This is the middle reduction of a toy's gearbox: 4:1 in from a 10-tooth pinion and 4:1 out to a 40-tooth wheel. Both neighbours are nylon, module 0.5, 20°, at centre distances of 12.55 mm. The incoming pinion is shifted by +0.25 module and the outgoing wheel by −0.25.

The gear turns on a fixed 2 mm steel pin between two faces 7.2 mm apart. Measured from the first face, the incoming pinion's teeth end at 3.5 mm, and the outgoing wheel lies from 3.7 to 6.7.

With the motor stalled it passes about 16 mN m to the outgoing wheel. It turns at up to 700 rpm, greased once for life, in a closed case. We need 100,000 a year, and noise matters.

Nylon runs on both sides, so this gear is acetal: unlike plastics wear less on each other. Wheel and pinion are moulded as one piece, which needs no joint to carry the 16 mN m. At the pinion's pitch radius of 2.5 mm that is 6.4 N on the teeth.

The 40-tooth wheel is 3 mm wide and shifted by −0.25 module to suit the incoming pinion. The 10-tooth pinion is shifted by +0.25, which thickens its roots and lessens the undercut. It stands 3.8 mm beyond the wheel and covers the outgoing teeth fully. The whole is 6.8 mm long, with 0.4 end play.

The bore is 2.15, which leaves 0.9 mm of plastic under the pinion's roots. Three gates in a ring fill the wheel evenly and help to keep it round. They sit in dimples 0.4 mm deep, so their scars cannot rub.

CAD program (CadQuery, mm):

```python
"""Second gear. z = 0 is the wheel's outer face, 0.2 mm from the brief's first face when the end play is shared evenly; z runs toward the pinion."""

import math
import cadquery as cq

SIDES = (-1, 1)
MODULE, SHIFT, BACKLASH, FACE_W, PINION_W = 0.5, 0.25, 0.04, 3, 3.8
PINION_TEETH = 10
WHEEL_TEETH = 40
PIN_D = 2
RUN = 0.15
GATES = 3
GATE_R = 4.2
GATE_DIMPLE_D = 2
GATE_DIMPLE = 0.4


def tan(degrees):
    return math.tan(math.radians(degrees))


def teeth_outline(teeth, shift):
    """Involute teeth of 20 degrees, with one tooth on +x."""
    pitch = MODULE * teeth / 2
    base, tip, root = pitch * math.cos(math.radians(20)), pitch + MODULE * (1 + shift), pitch - MODULE * (1.25 - shift)
    involute = lambda r: math.sqrt(max(r * r / base / base - 1, 0)) - math.acos(min(base / r, 1))
    half = lambda r: (math.pi * MODULE / 2 + 2 * shift * MODULE * tan(20) - BACKLASH) / (2 * pitch) + involute(pitch) - involute(r)
    polar = lambda r, a: (r * math.cos(a), r * math.sin(a))
    start, step = max(base, root), 2 * math.pi / teeth
    middle = (start + tip) / 2
    outline = cq.Workplane("XY").moveTo(*polar(root, -half(root)))
    for a in (k * step for k in range(teeth)):
        (start_1, start_2), (middle_1, middle_2), (tip_1, tip_2) = (
            [polar(r, a + s * half(r)) for s in SIDES] for r in (start, middle, tip)
        )
        if root < start:
            outline = outline.lineTo(*start_1)
        outline = outline.threePointArc(middle_1, tip_1).lineTo(*tip_2).threePointArc(middle_2, start_2)
        if root < start:
            outline = outline.lineTo(*polar(root, a + half(root)))
        outline = outline.lineTo(*polar(root, a + step - half(root)))
    return outline.close()


def gate_dimples():
    """They keep the gates' scars under the wheel's face."""
    return (
        cq.Workplane("XY")
        .polarArray(GATE_R, 0, 360, GATES)
        .circle(GATE_DIMPLE_D / 2)
        .extrude(GATE_DIMPLE, taper=20)
    )


wheel = teeth_outline(WHEEL_TEETH, -SHIFT).extrude(FACE_W)
pinion = teeth_outline(PINION_TEETH, SHIFT).extrude(FACE_W + PINION_W)

# A bore along z with a lead-in at the wheel's face
bore_d = PIN_D + RUN
result = (
    wheel.union(pinion)
    .faces("<Z")
    .workplane(origin=(0, 0, 0))
    .cskHole(bore_d, bore_d + 0.4, 2 * 35)
    .cut(gate_dimples())
)
```
